- One of two uprights of a push handle on a wheeled machine; also the way up for its control cables.
- Datum: the foot's centre on an 8 mm steel deck, with a 28 mm cable hole there. Heights run along the post, which leans back 7.5°.
- The other upright is 184 away, centre to centre. A hollow cross bar with the controls joins them at 895 to 925, and a switch panel at 280 to 415.
- Four cables, 4 to 9 across, go to the panel at 305, the cross bar at 910 or a button on the post's top.
- On the outer side a grip slides between 893 and 1003, held by an M8 lever at 825 and an M8 pin at 795. Both screw into a bar 8 thick, 40 × 60, inside the post.
- 100 N forward on the grip.
- Indoors, 150 a year.

Cables inside and a push at the top both ask for a closed section. Square tube of 50 × 2 mm in S235 gives flat faces for the grip's slide and for welding the bars. It is sawn, drilled, welded to the deck and powder-coated with it.

With the grip raised, 100 N acts 1003 mm up: 100 N m over a section modulus of 5700 mm³ is 18 MPa at the foot.

The foot is mitred by 7.5°, so the post stands on the deck all round at its lean and its open end lies over the cable hole. On the inner face two 20 mm holes, at 305 and 910 mm, let the cables out.

A 2 mm wall can't hold an M8 thread. The outer face therefore has two 9 mm clearance holes and, between them, two 8 mm holes through which the threaded bar is plug-welded from outside. The grip's slide lies over these welds, so they are ground flush with the face before coating.

The part in OpenSCAD (millimetres):

```openscad
// Far post.

$fn = 96;

CLEAR_M8 = 9;  // clearance hole, ISO 273
LEAN = 7.5;
POST = 50;
POST_WALL = 2;
POST_R = 4;
POST_L = 925;
CROSS_H = 30;
LEVER_Z = 825;
GUIDE_PIN_Z = 795;
NUT_BAR_Z = (LEVER_Z + GUIDE_PIN_Z) / 2;
PLUG_WELDS = [-12, 12];
PLUG_WELD_D = 8;
POST_CABLE_HOLE = 20;
POST_CABLE_Z = [305, POST_L - CROSS_H / 2];
eps = 0.1;

module rounded_square(w, r) {
    offset(r = r) square(w - 2 * r, center = true);
}

module tube_profile() {
    difference() {
        rounded_square(POST, POST_R);
        rounded_square(POST - 2 * POST_WALL, POST_R - POST_WALL);
    }
}

// A hole through one wall: side is 1 for the +y wall, -1 for the -y wall.
module bore(x, z, d, side) {
    translate([x, side * (POST - POST_WALL) / 2, z])
        rotate([90, 0, 0])
            cylinder(d = d, h = POST_WALL + 2 * eps, center = true);
}

difference() {
    translate([0, 0, -POST / 2])
        linear_extrude(height = POST_L + POST / 2)
            tube_profile();

    // leaning foot
    rotate([0, LEAN, 0])
        translate([-POST, -POST, -POST])
            cube([2 * POST, 2 * POST, POST]);

    for (z = [LEVER_Z, GUIDE_PIN_Z])
        bore(0, z, CLEAR_M8, 1);
    for (x = PLUG_WELDS)
        bore(x, NUT_BAR_Z, PLUG_WELD_D, 1);  // filled by the welds
    for (z = POST_CABLE_Z)
        bore(0, z, POST_CABLE_HOLE, -1);
}
```
